Customers bolt sensor frames of up to 25 kg to the deck of our tracked robot, anywhere along two parallel rows. Design the rail for one row; we need 600 a year.

**Nuts:** DIN 508 for an 8 mm slot, with a base 13 mm wide and 6 high and a neck 4 high. No nut may stand above the rail, and nothing may block its path.

**Deck:** a 6 mm plate, 473.5 mm long, from 244.5 mm ahead of the robot's datum to 229 mm behind it. Five M5 × 12 screws come up through it at 96 mm pitch, the middle one 8 mm ahead of the robot's datum. With their seals, 5 mm of each stands above the plate. Lid screws limit the width to 23 mm either side of the row.

**Ends:** rubber caps, 14 mm long, must push in and hold.

**Load:** three times the payload, 736 N upwards, on at least four nuts. Rain, mud, −10 to 40 °C.

The section is constant, so I saw the rail from 16 × 40 mm T-slot profile in 6063-T6. It needs only five tapped holes.

It is 445 mm long, which leaves 28.5 mm of the plate's length for the two caps: 14 mm in front and 14.5 mm behind. For this the outer holes lie 30.5 mm from each end. With 31 mm in front and 30 mm behind, only 13.5 mm of the plate would be left in front, and a 14 mm cap there would stand 0.5 mm over its edge. The slot's neck is 8.2 mm wide and the cavity 18 mm. The lips are 4.5 mm thick, so a nut pulled against them stays 0.5 mm under the top. With four nuts, each lip takes 92 N. The weakest place is the 2 mm wall between the slot and the hollow beside it, at most 5.9 mm from that force. If this wall alone bends, over a nut's 13 mm, it sees 92 × 5.9 / (13 × 2² / 6) = 63 MPa, which 6063-T6 carries with margin.

The floor under the slot is 5 mm thick and threaded right through. The screws end level with it, so nuts slide past freely.

A 7 × 12 mm hollow runs along each side of the slot. The two hollows save metal and give the rubber caps something to grip.

CAD program (CadQuery, mm):

```python
"""Payload rail."""

import cadquery as cq

RAIL_W, RAIL_H, RAIL_FLOOR = 40, 16, 5  # 1640 profile with an 8 mm T-slot, for DIN 508 and drop-in nuts
RAIL_FRONT = -230.5  # leaves the 14 long front cap room on the deck plate
RAIL_REAR = 214.5
RAIL_LIP = 4.5  # thicker than the 4 high neck of a DIN 508 nut, which so stays under the rail's top
RAIL_SLOT = [(4.1, RAIL_H), (4.1, RAIL_H - RAIL_LIP), (9, RAIL_H - RAIL_LIP), (9, 7), (7, RAIL_FLOOR)]  # half of it: y, z
RAIL_VOID_Y, RAIL_VOID_W, RAIL_VOID_H = 14.5, 7, 12
RAIL_SCREW_XS = [-200 + 96 * i for i in range(5)]

half = RAIL_W / 2
section = [
    (-half, 0),
    (half, 0),
    (half, RAIL_H),
    *RAIL_SLOT,
    *[(-y, z) for y, z in RAIL_SLOT[::-1]],
    (-half, RAIL_H),
]

voids = (
    cq.Workplane("YZ", origin=(RAIL_FRONT, 0, 0))
    .pushPoints([(-RAIL_VOID_Y, RAIL_H / 2), (RAIL_VOID_Y, RAIL_H / 2)])
    .rect(RAIL_VOID_W, RAIL_VOID_H)
    .extrude(RAIL_REAR - RAIL_FRONT)
    .edges("|X")
    .fillet(1)
)

rail = (
    cq.Workplane("YZ", origin=(RAIL_FRONT, 0, 0))
    .polyline(section)
    .close()
    .extrude(RAIL_REAR - RAIL_FRONT)
    .edges("|X exc (<Y or >Y)")  # the slot
    .fillet(0.5)
    .edges("|X and (<Y or >Y)")  # the outer corners
    .fillet(1)
    .cut(voids)
    .copyWorkplane(cq.Workplane("XY", origin=(0, 0, RAIL_FLOOR)))
    .pushPoints([(x, 0) for x in RAIL_SCREW_XS])
    .hole(5, RAIL_FLOOR)  # M5
)

result = rail
```
